- Motor-side half of the pod at the end of a drone's arm; it carries the motor and half encloses its controller.
- Datum: motor axis at the joint between the halves; x outward, z toward the motor, in mm.
- Motor: 56 across, spigot 18 x 1, four M3 threads on a 25 circle at 45°. Its leads, with a plug 14.3 x 5.7, emerge at x = -19.
- Arm tube: 25 outside, ends at x = -53.6, with a 3.1 mm pin hole at x = -72 on the motor side.
- Other half: M3 screws enter the rim from it at radius 31.5, at 45°. It has M3 threads at x = -85.5 and -73.5, y = ±19, for clamping the tube.
- Controller plugs reach z = 6.
- A lamp lens, 36.8 x 17.8, sits across the joint at the outer end.
- Load: 40 N thrust along z, either way; 0.95 N m about z. Rain enters and drains.
- 600 a year.

This half has to hold motor and tube square to each other, so both seats are cut in one piece of 6061, milled and anodised.

The drum is 72 mm across and 13 mm high. Under its 2.5 mm floor, motor screw heads come down to z = 7.5, which clears the plugs by 1.5 mm. The wall is 3 mm, thickened round four M3 threads at the rim. The motor's spigot sits in an 18.1 mm recess, and an 18 x 7 mm slot passes its plug.

A neck 29 mm across grips 38 mm of tube. Its bore is 25.04 mm. Along it the joint face is cut back by 0.3 mm, so that the neck screws squeeze the tube while the rim closes fully. A 3 mm pin keeps the pod from turning on the tube, so the motor stands upright.

Drum and neck meet in a 12 mm blend, which avoids a sharp corner where thrust bends the pod. Half of a 37 x 18 mm window takes the lens.

The part in build123d (millimetres):

```python
"""Pod shell."""

import functools
import math
from build123d import *

CLEAR = {2: 2.4, 3: 3.4, 4: 4.5}
PITCH = {2: 0.4, 3: 0.5, 4: 0.7, 8: 1, 14: 1.5}
PIN_D = 3
CABLE_WAY = 20
CLAMP_D, CLAMP_BORE, CLAMP_GAP, LEAD_IN = 29, 25.04, 0.3, 0.4
LUG_R, LUG_H, LUG_Y = 3.75, 5.5, 19
POD_D, POD_HALF, POD_BLEND = 72, 13, 12
POD_ROOM, POD_FLOOR, POD_BOSS, POD_FILLET = 66, 2.5, 3.5, 3.2
NECK_L, NECK_LUGS, NECK_PIN = 91.5, (-85.5, -73.5), -72
RAMP_X, RAMP_ANGLE = -45, 25
SEAT_END, SEAT_ROUND = -52, 6
RIM_SCREW_R = 31.5
RIM_THREAD = 8.5
WINDOW_W, WINDOW_H = 37, 18
MOTOR_PCD, MOTOR_PILOT, PILOT_DEPTH = 25, 18, 1.2
LEADS_X, LEADS_SLOT = -19, (18, 7)  # passes the motor's plug
DOWN = (Align.CENTER, Align.CENTER, Align.MAX)


def sin(degrees):
    return math.sin(math.radians(degrees))


def cos(degrees):
    return math.cos(math.radians(degrees))


def tan(degrees):
    return math.tan(math.radians(degrees))


def turned(angle, u, v=0):
    return (u * cos(angle) - v * sin(angle), u * sin(angle) + v * cos(angle))


def from_below(x, y, z):
    return Pos(x, y, z) * Rot(180, 0, 0)


def drill(places, d, depth):
    with Locations(*places):
        Cylinder(d / 2, depth, align=DOWN, mode=Mode.SUBTRACT)


def tap(places, d, depth):
    """A blind tapped hole, drilled three pitches deeper."""
    drill(places, d, depth)
    drill(places, d - PITCH[d], depth + 3 * PITCH[d])


RIM_SCREWS = [turned(a, RIM_SCREW_R) for a in (45, 135, 225, 315)]
MOTOR_SCREWS = [turned(a, MOTOR_PCD / 2) for a in (45, 135, 225, 315)]


def lug_plan(stations):
    with BuildSketch() as lugs:
        with Locations(*[(x, 0) for x in stations]):
            SlotCenterToCenter(2 * LUG_Y, 2 * LUG_R, rotation=90)
    return lugs.sketch


def lug_holes(stations):
    return [(x, s * LUG_Y) for x in stations for s in (-1, 1)]


def pod_room():
    with BuildSketch() as room:
        Circle(POD_ROOM / 2)
        with Locations(*RIM_SCREWS):
            Circle(POD_BOSS, mode=Mode.SUBTRACT)
        fillet([v for v in room.vertices() if abs(v.Y) > 1], POD_FILLET)
    return room.sketch


@functools.cache
def pod_blank():
    """What shell and cover share: a drum that flows into the tube clamp, split at z = 0."""
    bore, way = CLAMP_BORE / 2, CABLE_WAY / 2
    with BuildPart() as pod:
        Cylinder(POD_D / 2, POD_D)
        with BuildSketch(Plane((0, 0, 0), x_dir=(0, 0, -1), z_dir=(-1, 0, 0))):
            Circle(CLAMP_D / 2)
        extrude(amount=NECK_L)
        fillet([e for e in pod.edges() if e.geom_type == GeomType.BSPLINE], POD_BLEND)
        with BuildSketch(Plane.XZ):
            crest = (RAMP_X - 3 / tan(RAMP_ANGLE), POD_HALF + 3)
            Polygon((POD_D, 0), (POD_D, POD_HALF), (RAMP_X, POD_HALF), crest, (-NECK_L, crest[1]), (-NECK_L, 0), align=None)
        extrude(amount=POD_D, both=True, mode=Mode.INTERSECT)
        extrude(lug_plan(NECK_LUGS), amount=LUG_H)
        with Locations((SEAT_END, 0, 0)):
            Box(NECK_L, POD_D, CLAMP_GAP, align=(Align.MAX, Align.CENTER, Align.MIN), mode=Mode.SUBTRACT)  # lets the lugs squeeze the tube
        extrude(pod_room(), amount=POD_HALF - POD_FLOOR, mode=Mode.SUBTRACT)
        with BuildSketch() as seat:
            Polygon((SEAT_END + SEAT_ROUND, 0), (SEAT_END + SEAT_ROUND, bore), (LEAD_IN - NECK_L, bore), (-NECK_L, bore + LEAD_IN), (-NECK_L, 0), align=None)
            fillet(seat.vertices().group_by(Axis.X)[-1].sort_by(Axis.Y)[-1], SEAT_ROUND)
            Rectangle(NECK_L, way, align=(Align.MAX, Align.MIN))
        revolve(axis=Axis.X, revolution_arc=180, mode=Mode.SUBTRACT)
        with BuildSketch(Plane.YZ):
            SlotOverall(WINDOW_W, WINDOW_H)
        extrude(amount=POD_D, mode=Mode.SUBTRACT)
    return pod.part


def leads_slot():
    with BuildSketch() as slot:
        with Locations((LEADS_X, 0)):
            SlotOverall(*LEADS_SLOT, rotation=90)
    return slot.sketch


with BuildPart() as shell:
    add(pod_blank())
    drill([(0, 0, POD_HALF)], MOTOR_PILOT + 0.1, PILOT_DEPTH)
    drill([(x, y, POD_HALF) for x, y in MOTOR_SCREWS], CLEAR[3], POD_FLOOR)
    extrude(Pos(0, 0, POD_HALF) * leads_slot(), amount=-POD_FLOOR, mode=Mode.SUBTRACT)
    drill([(x, y, LUG_H) for x, y in lug_holes(NECK_LUGS)], CLEAR[3], LUG_H)
    drill([(NECK_PIN, 0, CLAMP_D / 2 + 1)], PIN_D, 5)
    tap([from_below(x, y, 0) for x, y in RIM_SCREWS], 3, RIM_THREAD)

result = shell.part
```
